Each axle of our sewer crawler passes through the body's flank in a removable unit. Your part is the housing of that unit; it holds the axle's outer bearing and keeps water out and gas in.

From the flank's face, outward positive: the body offers a 33 mm bore and four M3 threads on a 40 mm circle. The axle has a 10 mm journal up to a shoulder at 1.5, then a hardened 14 mm track from 4 to 12.2. A hub turns with it, with a 27 mm cup that reaches back to 7 and a washer whose inner face is at 11.4. Inside the body a gear comes as near as -7.3.

The wheel puts up to 85 N on the axle at 13.5 and turns at 52 rpm. There is up to 10 m of gritty water outside and 0.5 bar of gas inside. 240 a year.

Water and gas push in opposite directions, so I use two 14 x 22 x 4 lip seals back to back with grease between. The outer one holds the water, the inner one the gas. They go in from outside, into a 22 mm bore 8 mm deep.

The 10 x 22 x 6 ball bearing goes in from the other end, against a lip 1.8 mm thick that parts it from the seals. A retaining ring holds it.

The outside follows the neighbours. A 33 mm spigot with an O-ring groove seals in the flank, and a 49 mm flange, 2.5 thick, takes four countersunk screws that leave its face flat. The 26 mm nose runs out to 11.3 inside the hub's cup, so grit must pass a narrow gap first. The inner end stops at -7, just clear of the gear.

It is turned from both ends in brass, which needs no coating in sewage.

CAD program (build123d, mm):

```python
"""Cartridge. The bearing goes in from the inner end, the seals from the outer one."""

import math
from build123d import *

CLEAR = {2: 2.2, 2.5: 2.7, 3: 3.4, 4: 4.5, 5: 5.5, 6: 6.6}  # clearance holes
SINK = 2.24  # ISO 10642 head, in diameters
LEAD, LEAD_SMALL = 0.5, 0.3  # lead-in chamfers
RUN = 0.04
GLAND_W = 2
GLAND_H = 1.2
FLANK = 42
AXLE_BEARING, AXLE_BEARING_Y = (10, 22, 6), 37.5  # 6900; its place, like FLANK, counts from the body's middle plane
TRACK_Y = AXLE_BEARING_Y + AXLE_BEARING[2]
AXLE_SEAL = (14, 22, 4)
BORE_CLIP = (19.4, 23.2, 1)  # spiral retaining ring: inside, groove, thickness
CLIP_PLAY = 0.1
CARTRIDGE_D, CARTRIDGE_IN, CARTRIDGE_LIP_D = 33, 7, 19
CARTRIDGE_FLANGE_D, CARTRIDGE_FLANGE_T, CARTRIDGE_NOSE_D, CARTRIDGE_OUT = 49, 2.5, 26, 11.3
CARTRIDGE_PCD = 40
CARTRIDGE_SEAL_Z = -3.5
DOWN = (Align.CENTER, Align.CENTER, Align.MAX)


def polar(radius, angle):
    return radius * math.cos(math.radians(angle)), radius * math.sin(math.radians(angle))


def outline(*corners):
    """A polygon through (x, y); a third number rounds that corner."""
    with BuildSketch() as sketch:
        with BuildLine():
            Polyline(*[corner[:2] for corner in corners], close=True)
        make_face()
        for x, y, radius in [corner for corner in corners if len(corner) > 2]:
            fillet(sketch.vertices().sort_by_distance((x, y, 0))[0], radius)
    return sketch.sketch


def half_section(*corners):
    """Half the section of a turned piece through (diameter, z); a third number chamfers that corner."""
    places, points = [Vector(corner[0] / 2, corner[1]) for corner in corners], []
    for k, (corner, place) in enumerate(zip(corners, places)):
        beside = (places[k - 1], places[(k + 1) % len(places)])
        points += [place + (other - place).normalized() * corner[2] for other in beside] if len(corner) > 2 else [place]
    return Plane.XZ * outline(*[(point.X, point.Y) for point in points])


def groove(d, floor_d, z, width):
    """Corners of a groove about z, for a half section that runs upward."""
    return [(d, z - width / 2), (floor_d, z - width / 2), (floor_d, z + width / 2), (d, z + width / 2)]


def drilled(d, depth):
    Cylinder(d / 2, depth, align=DOWN, mode=Mode.SUBTRACT)


def coned(d, hole):
    """A 90 degree countersink or lead-in of diameter d on a hole."""
    Cone(hole / 2, d / 2, (d - hole) / 2, align=DOWN, mode=Mode.SUBTRACT)


def countersunk(size, depth):
    drilled(CLEAR[size], depth)
    coned(SINK * size, CLEAR[size])


CARTRIDGE_SCREWS = [polar(CARTRIDGE_PCD / 2, 45 + 90 * k) for k in range(4)]

seat, spigot, width = TRACK_Y - FLANK, CARTRIDGE_D - RUN, BORE_CLIP[2] + CLIP_PLAY
clip, seals = groove(AXLE_BEARING[1], BORE_CLIP[1], AXLE_BEARING_Y - FLANK - width / 2, width), CARTRIDGE_OUT - 2 * AXLE_SEAL[2]
with BuildPart() as cartridge:
    revolve(half_section((AXLE_BEARING[1], -CARTRIDGE_IN, LEAD_SMALL), (spigot, -CARTRIDGE_IN, LEAD), *groove(spigot, CARTRIDGE_D - 2 * GLAND_H, CARTRIDGE_SEAL_Z, GLAND_W), (spigot, 0),
                         (CARTRIDGE_FLANGE_D, 0, LEAD_SMALL), (CARTRIDGE_FLANGE_D, CARTRIDGE_FLANGE_T, LEAD_SMALL), (CARTRIDGE_NOSE_D, CARTRIDGE_FLANGE_T),
                         (CARTRIDGE_NOSE_D, CARTRIDGE_OUT, LEAD), (AXLE_SEAL[1], CARTRIDGE_OUT, LEAD), (AXLE_SEAL[1], seals), (CARTRIDGE_LIP_D, seals), (CARTRIDGE_LIP_D, seat),
                         (AXLE_BEARING[1], seat), *clip[::-1]), Axis.Z)
    with Locations(Plane.XY.offset(CARTRIDGE_FLANGE_T)), Locations(*CARTRIDGE_SCREWS):
        countersunk(3, CARTRIDGE_FLANGE_T)

result = cartridge.part
```
